This part hangs a driven wheel's bearing housing under the floor plate of a 228 kg cleaning robot. The datum is the axle centre.
- The floor plate's underside is 89.5 mm above; the ground is 62.5 below.
- The housing bolts on from outside. It has a 73 mm spigot, a 104 mm flange and four M6 screws on an 88 mm circle, at 45 degrees to the vertical.
- The drive unit behind the housing is 72 mm in diameter and goes in and out with it.
- Two gussets stand on the outer face, 51 mm ahead of and behind the axle, down to 48 below the floor plate. A splash guard butts on the inner face, about 50 ahead of the axle.
- The tyre's middle runs 97 mm outboard of this part's inner face and carries 900 N, three times that at a kerb. Drive torque peaks at 22 N m.
- Wet floor, alkaline detergent. 600 are needed a year.

The wheel hangs well outboard, so bending sets the thickness. In 8 mm plate the load's lever is 93 mm and the moment 84 N m. Just above the housing's flange the plate is 113 wide: 84,000 / (113 × 8² / 6) = 70 MPa. A kerb triples that to 209, still under the 235 of S235 before the gussets are counted.

It is laser cut flat and coated with the chassis. The bore is 73.3, which locates the spigot and lets the 72 mm drive unit come out through it with the housing. The M6 holes are tapped in the plate, so no nuts are needed inside.

The lower edge is an arc of 54 radius about the axle, 2 beyond the flange. Because it is concentric with the tyre, it keeps 8.5 mm from any full-width step that the tyre rolls over. The sides widen to 116 at the weld.

The model, in FreeCAD:

```python
"""Cheek."""

import FreeCAD as App
import Part
from FreeCAD import Vector
from math import cos, radians, sin

THICK_PLATE = 8
SILL_Z = 160
FLOOR_Z = SILL_Z - THICK_PLATE
WHEEL_D = 125
CHEEK_W = 116
AXLE_Z = WHEEL_D / 2
SPIGOT_D = 73
FLANGE_D = 104
HOUSING_PCD = 88


def circle_of(diameter, count, first=0):
    return [(diameter / 2 * cos(radians(first + k * 360 / count)), diameter / 2 * sin(radians(first + k * 360 / count))) for k in range(count)]


def holes(diameter, places):
    """Round holes through the plate, as cylinders to cut."""
    return [Part.makeCylinder(diameter / 2, THICK_PLATE + 2, Vector(x, y, -1)) for x, y in places]


radius = FLANGE_D / 2 + 2
left = Vector(-radius, 0, 0)
right = Vector(radius, 0, 0)
top_right = Vector(CHEEK_W / 2, FLOOR_Z - AXLE_Z, 0)
top_left = Vector(-CHEEK_W / 2, FLOOR_Z - AXLE_Z, 0)

profile = Part.Wire([
    Part.Arc(left, Vector(0, -radius, 0), right).toShape(),
    Part.LineSegment(right, top_right).toShape(),
    Part.LineSegment(top_right, top_left).toShape(),
    Part.LineSegment(top_left, left).toShape(),
])
cheek = Part.Face(profile).extrude(Vector(0, 0, THICK_PLATE))
cheek = cheek.cut(holes(SPIGOT_D + 0.3, [(0, 0)]) + holes(6, circle_of(HOUSING_PCD, 4, 45)))

result = cheek
Part.show(result)
```
